- Covers the trough where a splicer shrinks protective sleeves, and holds the cable at both ends. The fitter should see the sleeve through it.
- Datum: hinge axis at mid-length; y toward the fitter, z up. It opens 100°.
- Hinge pins: 1.5 across. Gaps for knuckles in the housing run from x = ±36.7 to ±51.8.
- Housing top: z = 2. The trough is 65.4 long, centred at y = 7, its rim at z = 0.3, heated from below by an element at 200 °C. Beyond it a groove for the jaws runs along y = 7 to each end of the housing, 6 wide at the top and 4.8 at its floor, z = -4.
- Sponge jaws, 12 x 2.5 x 4.7 high, hang at x = ±46, y = 7, their tops at z = 2.2.
- Magnets, 3 x 1, undersides at z = 2.2: x = ±52, y = 13.2 hold it shut; x = 42.3, y = 12.6 works a safety switch.
- The wind cover's face stands at y = 25.5 out to x = ±23, then falls back to y = 38 at x = ±60.
- 1,500 a year.

Heat and sight together pick the material. The lid hangs 1.9 above a trough heated to 200 °C, and PPSU is a clear plastic that keeps its shape near that temperature. It is moulded in a smoky tint. The lid is 2.8 thick, and a field 70 long and 1 deep thins it to 1.8 over most of the sleeve.

The finger tabs are at the ends because of the wind cover. A tab reaching y = 24.2 at mid-length would leave less than 2 mm for a finger. At x = 48 it leaves about 10.

Under each end a socket 1.8 deep, with walls of 1 mm, holds a sponge jaw. The other 2.9 of the jaw stays free to squeeze the cable. Pockets 3.05 across and 1 deep take the three magnets flush.

Two knuckles, each 14.5 long, keep the lid from twisting when one tab is lifted. Their bores taper from 1.9 to 1.65, so long core pins can be drawn and the 1.5 hinge pins still turn freely.

The part in build123d (millimetres):

```python
"""Heater lid. Smoky, with a long window, and a finger tab and dimple over each end clamp. Here the hinge axis lies at y = -71.5, z = 122."""

from math import radians, tan
from build123d import *

SIDES = (1, -1)  # right, left
MAGNET_SEAT_D = 3.05
HEATER_Y = -64.5
HEATER_PIN_Y = -71.5
HEATER_PIN_Z = 122.0
HEATER_KNUCKLE = (37.0, 51.5)
HEATER_LID_Z = 124.2
HEATER_LID_T = 2.8
HEATER_CLAMP_X = 46.0
JAW_L = 12.0
JAW_W = 2.5
JAW_SOCKET = 1.8
HEATER_PIN_FREE = 1.9
HEATER_LID_X = 59.0
HEATER_TAB = (-47.3, 127.0)
HEATER_MAGNETS, SWITCH_MAGNET = [(s * 52.0, -58.3) for s in SIDES], (42.3, -58.9)  # two hold the lid shut, the third works its Hall switch
CUT, KEEP, APART = Mode.SUBTRACT, Mode.INTERSECT, Mode.PRIVATE
RIGHT = (1, 0, 0)
FRONT = (0, 1, 0)
UP = (0, 0, 1)
AXES = {"x": (FRONT, UP, RIGHT), "y": (RIGHT, UP, FRONT), "z": (RIGHT, FRONT, UP)}


def outline(corners):
    """A sketch through corners (u, v), or (u, v, radius) where they are rounded."""
    points = [c[:2] for c in corners]
    area = sum(a[0] * b[1] - a[1] * b[0] for a, b in zip(points, points[1:] + points[:1]))
    with BuildSketch(mode=APART) as sketch:
        Polygon(*(points if area > 0 else points[::-1]), align=None)
        for radius in sorted({c[2] for c in corners if len(c) > 2 and c[2] > 0}):
            places = [Vector(c[:2]) for c in corners if len(c) > 2 and c[2] == radius]
            fillet([v for v in sketch.vertices() if any((Vector(v) - place).length < 1e-4 for place in places)], radius)
    return sketch.face()


def oblong(u0, u1, v0, v1, radius=0):
    return [(u0, v0, radius), (u1, v0, radius), (u1, v1, radius), (u0, v1, radius)]


def centred(u, v, width, height, radius=0):
    return oblong(u - width / 2, u + width / 2, v - height / 2, v + height / 2, radius)


def handed(corners, side):
    return [(side * c[0], *c[1:]) for c in corners]


def symmetric(half):
    return [*half, *handed([c for c in half if c[0]], -1)[::-1]]


def prisms(axis, outlines, start, end, mode=Mode.ADD, draft=0):
    """Outlines extruded along an axis, narrowing by draft from start to end. Corners are (y, z), (x, z) or (x, y)."""
    u, v, way = map(Vector, AXES[axis])
    plane = Plane(way * start, x_dir=u, z_dir=way * (1 if end > start else -1))
    flip = round(plane.y_dir.dot(v))
    solids = []
    for corners in outlines:
        with BuildPart(mode=APART) as feature:
            extrude(outline([(c[0], flip * c[1], *c[2:]) for c in corners]), abs(end - start), dir=UP)
        sides = feature.faces().filter_by(Axis.Z, reverse=True)
        solids.append(plane * (feature.solid().draft(sides, Plane.XY, draft) if draft else feature.solid()))
    if mode != APART:
        add(solids, mode=mode)
    return solids


def prism(axis, corners, start, end, mode=Mode.ADD, draft=0):
    return prisms(axis, [corners], start, end, mode, draft)[0]


def rounds(axis, centres, d, start, end, mode=Mode.ADD, draft=0, end_d=None):
    """Round bosses or holes along an axis: d at start, narrowing by draft, or to end_d."""
    u, v, way = map(Vector, AXES[axis])
    length = abs(end - start)
    end_d = d - 2 * length * tan(radians(draft)) if end_d is None else end_d
    planes = [Plane(u * a + v * b + way * start, x_dir=u, z_dir=way * (1 if end > start else -1)) for a, b in centres]
    add([Solid.make_cylinder(d / 2, length, p) if end_d == d else Solid.make_cone(d / 2, end_d / 2, length, p) for p in planes], mode=mode)


z0, z1, rear, pin = HEATER_LID_Z, HEATER_LID_Z + HEATER_LID_T, HEATER_PIN_Y - 1, [(HEATER_PIN_Y, HEATER_PIN_Z)]
tab = [(rear, z0), (-51, z0, 6), (*HEATER_TAB, 0.6), (-48, 129.3, 0.6), (-52.5, z1, 6), (-69, z1, 6), (rear, z1 - 1.3)]
with BuildPart() as p:
    prism("x", [(rear, z0), (-54.5, z0), (-54.5, z1, 1.5), (-69, z1, 6), (rear, z1 - 1.3)], -HEATER_KNUCKLE[0], HEATER_KNUCKLE[0])
    prism("z", symmetric([(35, -66, 1), (35, -57.5, 1), (0, -60, 150)]), z1, z1 - 1, CUT, 20)
    for s in SIDES:
        prism("x", tab, s * HEATER_KNUCKLE[0], s * HEATER_LID_X)
        prism("z", centred(s * (HEATER_CLAMP_X + 1), -62.5, 11, 11, 2), z1, z1 - 0.8, CUT, 45)
        for x in (39.5, 54.5):
            prism("x", [(-68.5, z1 - 0.3), (-62.5, z1 + 2, 12), (-56.5, z1 - 0.3)], s * (x - 0.7), s * (x + 0.7))
        rounds("x", pin, 4, s * HEATER_KNUCKLE[0], s * HEATER_KNUCKLE[1])
        prism("x", oblong(rear, HEATER_PIN_Y + 2, HEATER_PIN_Z, z0), s * HEATER_KNUCKLE[0], s * HEATER_KNUCKLE[1])
        rounds("x", pin, HEATER_PIN_FREE, s * HEATER_KNUCKLE[1], s * HEATER_KNUCKLE[0], CUT, 0.5)
        prism("z", centred(s * HEATER_CLAMP_X, HEATER_Y, JAW_L + 2, JAW_W + 2), z0, z0 - JAW_SOCKET, draft=0.5)  # socket of the jaw
        prism("z", centred(s * HEATER_CLAMP_X, HEATER_Y, JAW_L - 0.05, JAW_W - 0.05), z0 - JAW_SOCKET, z0, CUT)
    prism("z", symmetric([(56.5, rear - 1.5), (HEATER_LID_X, -65), (HEATER_LID_X, -46)]), 115, 135, KEEP)
    rounds("z", [*HEATER_MAGNETS, SWITCH_MAGNET], MAGNET_SEAT_D, z0, z0 + 1, CUT)

result = p.part
```
